All the main boards of a small drone should be built up on the bench and go in as one unit. Design the carrier, 100 a year. Datum: craft centre at floor level, y to the nose, z up.

It rests at z 80.5 on four bosses with M2 threads at (±32, -42) and (±32, 52). The room runs from y -47 to 70. It is 70.6 mm wide up to y 56, then narrows to 61 mm at y 63 and 43 mm at y 70. On top come a speed controller with M3 holes on a 30.5 mm square centred at y -19, and two boards with M2.5 holes on 58 x 23 mm centred at y 33. The flight controller rides above the speed controller on the same screws. Four motor sockets stand on the carrier at (±27.5, -28.5) and (±27.5, -9.5), and the radio receiver is stuck to it at (29, 7).

Battery leads run along the middle from an upright board at y 59 to 61, 32 mm wide and up to z 85.3, and rise to the speed controller at y 3. They are soldered beforehand, so they cannot be threaded through a closed hole. A three-core lead from the same board rises near (-13, 12), leaning left, to the lower front board. Below z 80.2 the upright board is 40 mm wide, and only the carrier keeps it from lifting out of its grooves. A USB lead rises at (-34, 28). Live solder joints sit within 4 mm of the carrier. The boards weigh up to 95 g, and landings reach 5 g.

Live joints close above it rule out bare metal, and nothing here needs height, so a flat insulating sheet is enough: phenolic laminate, 1.5 mm thick. A router drills and cuts it in one set-up, with no tooling to pay for. The load is small: 0.095 x 9.81 x 5 = 4.7 N over four screws.

The outline is 70 x 109 mm, with its nose corners cut back by 10 x 6.5 mm where the room narrows. A slot 33 mm wide, open at the nose, runs back along the middle, widens to 39 mm for the three-core lead, and ends 18 mm wide at the speed controller. The soldered leads drop in from the end, and the 32 mm upright board stands in the same slot. That leaves a limb on each side, which carries the M2.5 holes and, at its nose end, holds down a shoulder of the upright board. A notch in the left edge passes the USB lead.

Holes are 2.4, 2.9 and 3.4 mm for M2, M2.5 and M3. The slots, notches and the window under the speed controller have 2.5 mm inside corners, so one cutter does them all.

The part in build123d (millimetres):

```python
"""Electronics tray: x and y as on the craft, z up from its underside, which lies at z 80.5 there."""

from build123d import *

INLET_TAB_W = 32
TRAY_T = 1.5
TRAY_HALF = 33
TRAY_TAIL = -46
TRAY_NOSE = 63
TRAY_SCREWS = [(x, y) for x in (-32, 32) for y in (-42, 52)]
STACK_Y, STACK_PITCH = -19, 30.5                # 30.5 mm controller stack, M3
STACK = [(x * STACK_PITCH / 2, y * STACK_PITCH / 2) for x in (-1, 1) for y in (-1, 1)]
CARD_Y = 33
CARD = [(x * 29, y * 11.5) for x in (-1, 1) for y in (-1, 1)]       # 58 x 23 pattern, M2.5
USB_Y = 23
M2_FREE = 2.4
M25_FREE = 2.9
M3_FREE = 3.4
TRAY_WINDOWS = ((0, STACK_Y - 3, 22, 24),)      # x, y, width, length
TRAY_NOTCHES = ((0, 4, 18, 12), (-3, 11, 39, 14), (0, TRAY_NOSE, INLET_TAB_W + 1, 114), (-TRAY_HALF, USB_Y + 6, 8, 9), *((s * 35, TRAY_NOSE, 20, 13) for s in (-1, 1)))
TRAY_CORNER = 2.5


def tray_outline():
    """The edge and the windows of the electronics tray"""
    with BuildSketch() as outline:
        with Locations((0, (TRAY_TAIL + TRAY_NOSE) / 2)):
            RectangleRounded(2 * TRAY_HALF + 4, TRAY_NOSE - TRAY_TAIL, 4)
        for x, y, w, l in TRAY_WINDOWS + TRAY_NOTCHES:
            with Locations((x, y)):
                RectangleRounded(w, l, TRAY_CORNER, mode=Mode.SUBTRACT)
    return outline.sketch


TRAY_HOLES = {M2_FREE: TRAY_SCREWS, M25_FREE: [(x, y + CARD_Y) for x, y in CARD], M3_FREE: [(x, y + STACK_Y) for x, y in STACK]}

with BuildPart() as tray:
    extrude(tray_outline(), TRAY_T)
    for d, places in TRAY_HOLES.items():
        with Locations(*places):
            Hole(d / 2)

result = tray.part
```
